- Last long link of a robot arm: joins the roll shaft to a tilting wrist and houses two motors. Origin: wrist centre; x forward, y left, mm.
- Roll shaft: Ø136 flange at x = −298 with a Ø64 spigot 4 long, eight M6 on Ø120 in pairs, 13° each side of ±y and 7° each side of ±z, and a Ø6 dowel at R59, 52° from +y towards +z (up).
- Wrist: 67 wide, tilts about the y axis between two supports. Each support has a Ø62 spigot and a Ø74 flange seated at y = ±42, with eight M3 on Ø68.
- Motors: 40 square, 88 long, lying across; mounting plates 42 × 66 at x = −125, y = 38 and at x = −200, y = −38. Belts run outside them to the y axis.
- A cover closes each side, 90 high.
- Cables enter through the roll shaft.
- Load 59 N, 166 beyond the wrist centre; 11.8 N m roll.
- Coolant splash; 400 a year.

The whole link hangs from the arm, so it should be light, and it must be hollow for motors and wires. A sand casting in A356 does both at this volume; the fits are milled afterwards.

The body is a box 100 mm wide and 90 mm high with 5 mm walls above and below. Windows in both sides let a motor slide in crosswise, and 9 mm ledges give its plate screws thread. In front the box splits into two cheeks 15 mm thick. Their inner faces are milled 70 mm apart, which leaves the wrist 1.5 mm a side. The Ø62 bores go in from the outside.

At the root a 10 mm flange takes the eight screws, with pockets milled for their heads. The Ø64 bore alone centres the link. The dowel enters a radial slot with 0.5 mm of room each way, so it only sets the angle.

CAD program (CadQuery, mm):

```python
"""Forearm."""

from math import cos, radians, sin
import cadquery as cq

FOREARM_LENGTH = 520
STOCK, DRAFT, LEAD_IN = 2.5, 1.2, 0.5
SLIP = 0.03
PIN_FLOAT = 0.5  # each way along the slot of a dowel that stands beside a pilot
PITCH = {3: 0.5, 4: 0.7, 5: 0.8}
CLEARANCE = {6: 6.6}
ABOVE = 0.5  # how far the tools stand out of the faces they cut


def level(z):
    return cq.Plane((0, 0, z), (1, 0, 0), (0, 0, 1))


def side(y):
    """Drawn in x and z; the normal points right, to -y."""
    return cq.Plane((0, y, 0), (1, 0, 0), (0, -1, 0))


def across(x):
    """Drawn in y and z; the normal points forward, to +x."""
    return cq.Plane((x, 0, 0), (0, 1, 0), (1, 0, 0))


def flip(plane):
    return cq.Plane(plane.origin, plane.xDir, plane.zDir * -1)


def moved(plane, u, v, w=0):
    return cq.Plane(plane.toWorldCoords((u, v, w)), plane.xDir, plane.zDir)


def polar(r, angle):
    return r * cos(radians(angle)), r * sin(radians(angle))


def circle(d, count, start=0):
    return [polar(d / 2, start + 360 * k / count) for k in range(count)]


def grid(us, vs):
    return [(u, v) for u in us for v in vs]


def rect(u0, u1, v0, v1, r=0):
    return [(u0, v0, r), (u1, v0, r), (u1, v1, r), (u0, v1, r)]


CENTRE = [(0, 0)]
DOWEL_D = 6
ZERO_MARK = (2, 0.5)
SMALL_CLIP_BORE = 9
CLIP_WALL = 2
CLIP_REACH = 18
UNIT_SPOTS = circle(68, 8, 22.5)
ROOT_X, ROOT_D, ROOT_SPIGOT, ROOT_T = 222, 136, 64, 10
ROOT_SPOTS = [polar(60, a + b) for a, spread in ((0, 13), (90, 7), (180, 13), (270, 7)) for b in (-spread, spread)]
ROOT_DOWEL = (59, 52)  # radius and angle
FORE_ROOT = ROOT_X - FOREARM_LENGTH
FORE_R, FORE_HALF, FORK_HALF = 45, 50, 35
FORK_BACK = -82
FORK_GAP = [(60, -50), (60, 50), (-112, 50), (FORK_BACK, 24), (FORK_BACK, -24), (-112, -50)]
FORE_ROOM = [(FORE_ROOT + 14, -40, 4), (-109, -40, 6), (FORK_BACK - 6, -21, 6), (FORK_BACK - 6, 21, 6), (-109, 40, 6), (FORE_ROOT + 14, 40, 4)]
FORE_WINDOW, LEDGE_IN, LEDGE_Y = rect(-272, -92, -23, 23, 5), 29, 38
FORE_POCKET = rect(-274, -88, -34, 34, 8)
HAUNCH_AT, HAUNCH = (32, 37), [(0, FORE_ROOT + 5), (17.5, FORE_ROOT + 5), (17.5, -200, 20), (10, -184), (0, -184)]
RAMP, RAMP_SLOPE = [(12, FORE_R - 1), (48, FORE_R - 1), (43, FORE_R + 5, 6), (21, FORE_R + 5, 6)], (-198, -159)  # section, from and to
ROOT_FLARE = [(0, FORE_ROOT + 5), (66, FORE_ROOT + 5), (66, FORE_ROOT + ROOT_T + 1), (52, FORE_ROOT + 22, 14), (44, FORE_ROOT + 40), (0, FORE_ROOT + 40)]
ROOT_NOTCH, ROOT_SEAT_HALF, ROOT_SEAT_DEPTH = 14, 19, 14
BEND_MOTOR_X, TWIST_MOTOR_X = -125, -200  # belts of 350 and 500 mm
PLATE_SPOTS = grid((-10, 10), (-28, 28))
UNIT_SEAT_Y, CHEEK_BORE, CHEEK_FLANGE = 42, 62, 74
CHEEK_PAD = rect(37, 49, -13, 13, 2)
COVER_SPOTS = grid((-276, -193, -91, -23), (-39.5, 39.5)) + [(41, 0)]
FORE_CLIP = cq.Plane((-250, SMALL_CLIP_BORE / 2 + CLIP_WALL, -CLIP_REACH), (0, 0, -1), (0, -1, 0))


def outline(plane, corners):
    """A polygon; a third number rounds that corner."""
    points = [c[:2] for c in corners]
    sketch = cq.Sketch().polygon([*points, points[0]])
    for u, v, *radius in corners:
        if any(radius):
            sketch.reset().vertices(cq.selectors.NearestToPointSelector((u, v, 0))).fillet(radius[0])
    return cq.Workplane(plane).placeSketch(sketch.reset())


def through(corners, reach):
    """A prism across the forearm, from one side to the other."""
    return outline(side(reach), corners).extrude(2 * reach)


def parted(x0, x1, half):
    """A block drafted both ways from the mould's parting."""
    return (
        cq.Workplane("XY", origin=((x0 + x1) / 2, 0, 0))
        .rect(x1 - x0, 2 * half)
        .extrude(ROOT_D, taper=DRAFT)
        .mirror("XY", union=True)
    )


def spin(plane, profile):
    """Revolves a profile of (radius, height) about the plane's normal."""
    section = cq.Plane(plane.origin, plane.xDir, plane.xDir.cross(plane.zDir))
    return outline(section, profile).revolve(360, (0, 0, 0), (0, 1, 0))


def seat(plane, d, depth):
    """A fitted bore with a lead-in."""
    r = d / 2
    return spin(plane, [(0, -depth), (r, -depth), (r, -LEAD_IN), (r + LEAD_IN, 0), (0, 0)])


def bored(plane, spots, profile):
    tool = spin(level(0), profile).val()
    return cq.Workplane(plane).pushPoints(spots).eachpoint(lambda loc: tool.moved(loc), True)


def drilled(plane, spots, d, depth):
    return bored(plane, spots, [(0, -depth - 0.3 * d), (d / 2, -depth), (d / 2, ABOVE), (0, ABOVE)])


def tapped(plane, spots, d, depth):
    drill, bottom = d - PITCH[d], depth + 3 * PITCH[d]
    return bored(plane, spots, [
        (0, -bottom - 0.3 * drill), (drill / 2, -bottom), (drill / 2, -depth),
        (d / 2, -depth), (d / 2, ABOVE), (0, ABOVE)])


def haunch_ramps():
    """The flat slopes in which the four haunches run out."""
    start, end = RAMP_SLOPE
    slope = [(start, 0), (end + 1, 0), (end, FORE_R + 0.5), (start, RAMP[-1][1] + 1.5)]
    return (
        outline(across(start), RAMP).extrude(end - start)
        .intersect(outline(side(FORE_HALF), slope).extrude(FORE_HALF))
        .mirror("XZ", union=True)
        .mirror("XY", union=True)
    )


def forearm_casting():
    half, back, front = FORE_HALF + STOCK + 0.5, FORE_ROOT - STOCK - 0.5, FORE_ROOT + ROOT_T + STOCK
    flange = (
        cq.Workplane(across(back - 1)).circle(ROOT_D / 2).extrude(front - back + 2)
        .intersect(parted(back, front, ROOT_D))
    )

    forearm = spin(across(0), ROOT_FLARE)
    for way in (1, -1):
        notch = [(1 - ROOT_NOTCH, 0), (ROOT_NOTCH - 1, 0), (ROOT_NOTCH + 3, way * ROOT_D), (-ROOT_NOTCH - 3, way * ROOT_D)]
        forearm = forearm.cut(outline(across(FORE_ROOT), notch).extrude(60))

    # The side of the forearm: square behind, round about the bend axis.
    forearm = forearm.union(
        cq.Workplane(side(ROOT_D / 2))
        .moveTo(0, FORE_R)
        .lineTo(FORE_ROOT + ROOT_T, FORE_R)
        .lineTo(FORE_ROOT + ROOT_T, -FORE_R)
        .lineTo(0, -FORE_R)
        .threePointArc((FORE_R, 0), (0, FORE_R))
        .close()
        .extrude(ROOT_D)
    )
    for y, z in grid(*[(-v, v) for v in HAUNCH_AT]):
        inward = (0, 0, -1 if z > 0 else 1)
        forearm = forearm.union(spin(cq.Plane((0, y, z), inward, (1, 0, 0)), HAUNCH))

    return (
        forearm
        .union(haunch_ramps())
        .union(outline(across(FORE_R - 5.5), CHEEK_PAD).extrude(7))
        .intersect(parted(back, FORE_R + 0.5, half))
        .union(flange)
        .cut(through(FORK_GAP, FORK_HALF))
        .cut(through(FORE_ROOM, LEDGE_IN))
        .cut(through(FORE_WINDOW, ROOT_D / 2))
        .union(outline(FORE_CLIP, rect(-7, FORE_R - CLIP_REACH - 3, -7, 7)).extrude(-17))
        .cut(cq.Workplane(side(ROOT_D / 2)).circle(CHEEK_BORE / 2 - STOCK).extrude(ROOT_D))
        .cut(cq.Workplane(across(FORE_ROOT - 2 * STOCK)).circle(ROOT_SPIGOT / 2 - 4).extrude(16 + 2 * STOCK))
    )


forearm = forearm_casting()

# root face, pilot and screws
root = flip(across(FORE_ROOT))
forearm = (
    forearm
    .cut(cq.Workplane(root).circle(ROOT_D / 2 + 2).extrude(STOCK + 1))
    .cut(seat(root, ROOT_SPIGOT, 5))
    .cut(drilled(root, ROOT_SPOTS, CLEARANCE[6], ROOT_T + 1))
)

# root dowel slot: it points at the pilot, so that the pilot alone centres and the dowel only clocks
dowel = cq.Plane((FORE_ROOT, *polar(*ROOT_DOWEL)), (0, *polar(1, ROOT_DOWEL[1])), (1, 0, 0))
slot_w = DOWEL_D + SLIP
lead_w = slot_w + 2 * LEAD_IN
forearm = (
    forearm
    .cut(cq.Workplane(dowel).slot2D(2 * PIN_FLOAT + slot_w, slot_w).extrude(7))
    .cut(cq.Workplane(dowel).slot2D(2 * PIN_FLOAT + lead_w, lead_w).extrude(2 * LEAD_IN, taper=45))
)

# both sides: cover face, motor ledge, cheek bore and their screws
for face, motor_x in ((side(-FORE_HALF), TWIST_MOTOR_X), (flip(side(FORE_HALF)), BEND_MOTOR_X)):
    ledge = moved(face, 0, 0, LEDGE_Y - FORE_HALF)
    unit_seat = moved(face, 0, 0, UNIT_SEAT_Y - FORE_HALF)
    forearm = (
        forearm
        .cut(outline(face, rect(FORE_ROOT + ROOT_T, 60, -72, 72)).extrude(ROOT_D / 2 - FORE_HALF + ABOVE))
        .cut(outline(ledge, FORE_POCKET).extrude(FORE_HALF - LEDGE_Y + ABOVE))
        .cut(cq.Workplane(unit_seat).circle((CHEEK_FLANGE + 1) / 2).extrude(FORE_HALF - UNIT_SEAT_Y + ABOVE))
        .cut(seat(unit_seat, CHEEK_BORE, UNIT_SEAT_Y - FORK_HALF + 1))
        .cut(tapped(unit_seat, UNIT_SPOTS, 3, 8.5))
        .cut(tapped(ledge, [(u + motor_x, v) for u, v in PLATE_SPOTS], 4, 11))
        .cut(tapped(face, COVER_SPOTS, 4, 9))
    )

# notch screw seats
for face in (level(ROOT_D / 2), flip(level(-ROOT_D / 2))):
    floor = moved(face, 0, 0, -ROOT_SEAT_DEPTH)
    notch_seat = rect(FORE_ROOT + ROOT_T, FORE_ROOT + ROOT_T + 20, -ROOT_SEAT_HALF, ROOT_SEAT_HALF, 6)
    forearm = forearm.cut(outline(floor, notch_seat).extrude(ROOT_SEAT_DEPTH + ABOVE))

# clip screw and zero mark
forearm = (
    forearm
    .cut(tapped(FORE_CLIP, CENTRE, 5, 10))
    .cut(drilled(level(FORE_R), [(0, FORK_HALF + 3)], *ZERO_MARK))
)

result = forearm
```
